- Purpose: forms a pivot at the lower end of a welded link in a stretcher's folding side frame. Another link turns on it.
- Datum: the inner face of the carrying link, which is 20 mm square, or 15 mm at the head end; the pivot axis is square to that face, at the link's end, which is coped to 24 mm in diameter round that axis.
- The turning link has a flanged bronze bush, 12 mm bore, 22 mm long, flange 20 mm. Its bore has a 0.8 mm chamfer at the flange. Its flange starts 22 mm from the datum.
- Beyond the bush a 20 mm washer closes the pivot, under the M8 screw used all over the frame.
- Welding may leave the axis up to 0.7 degrees out of square; the pivot must still turn freely.
- Radial load 3,300 N at the bush's middle. It turns only when folding, by hand.
- Mud and water; greased.
- 360 a year.

It has to weld to the link and carry a bearing, so it is one turned piece of S355.

The body is 24 mm in diameter and 22 mm long: 20 mm for the wider links and 2 mm to hold the bush clear of them. The journal is 11.7 mm in the 12 mm bush. That 0.3 mm of play over 22 mm takes 0.7 degrees of weld pull. At 22.3 mm long it stands 0.3 mm past the bush, so the washer seats on the journal and can't clamp the pivot.

The load acts 11 mm from the root: 3,300 N x 11 mm / 157 mm³ = 231 MPa, below the 345 MPa at which S355 yields in 24 mm bar. A 0.6 mm blend eases the corner, and the bush's 0.8 mm chamfer clears it. The M8 thread is 13 mm deep, and its drill stops short of the root, so that section stays solid. A hollow 16 mm wide and 16 deep from the back saves about 25 g.

The part in OpenSCAD (millimetres):

```openscad
// Pivot boss.

$fn = 96;

LONG_TUBE = [20, 2.5, 3];
LAYER = LONG_TUBE[0];
COLLAR = 2;
BUSH_FLANGE = 1;
PIVOT_D = 12;
PIVOT_PLAY = 0.3;  // the play takes 0.7 degrees of weld pull
END_PLAY = 0.3;
ROOT_BLEND = 0.6;
BUSH_L = LAYER + 2 * BUSH_FLANGE;
JOURNAL = [PIVOT_D - PIVOT_PLAY, BUSH_L + END_PLAY];
BOSS_HOLLOW = [16, 16];
EYE_D = 24;
PITCH = 1.25;
PIVOT_THREAD = [8, 13];
edge = 0.5;
eps = 0.01;

function drill_depth(thread) = thread[1] + 3 * PITCH;

// A tapped hole that goes down from z = 0, with the rest of its core hole and the drill's point.
module blind_thread(thread) {
    size = thread[0];
    depth = thread[1];
    core = (size - PITCH) / 2;
    floor_z = -drill_depth(thread);
    rotate_extrude()
        polygon([
            [0, floor_z - core * tan(20)],
            [core, floor_z],
            [core, -depth],
            [size / 2, -depth],
            [size / 2, eps],
            [0, eps]
        ]);
}

// A turned collar and journal, with a lead-in on every edge and a blend at the journal's root.
module pivot_boss() {
    r = EYE_D / 2;
    journal_r = JOURNAL[0] / 2;
    shoulder = LAYER + COLLAR;
    top = shoulder + JOURNAL[1];
    rotate_extrude()
        polygon([
            [0, 0],
            [r - edge, 0],
            [r, edge],
            [r, shoulder - edge],
            [r - edge, shoulder],
            [journal_r + ROOT_BLEND, shoulder],
            [journal_r, shoulder + ROOT_BLEND],
            [journal_r, top - edge],
            [journal_r - edge, top],
            [0, top]
        ]);
}

difference() {
    pivot_boss();
    translate([0, 0, LAYER + COLLAR + JOURNAL[1]])
        blind_thread(PIVOT_THREAD);
    translate([0, 0, -eps])
        cylinder(d = BOSS_HOLLOW[0], h = BOSS_HOLLOW[1] + eps);
}
```
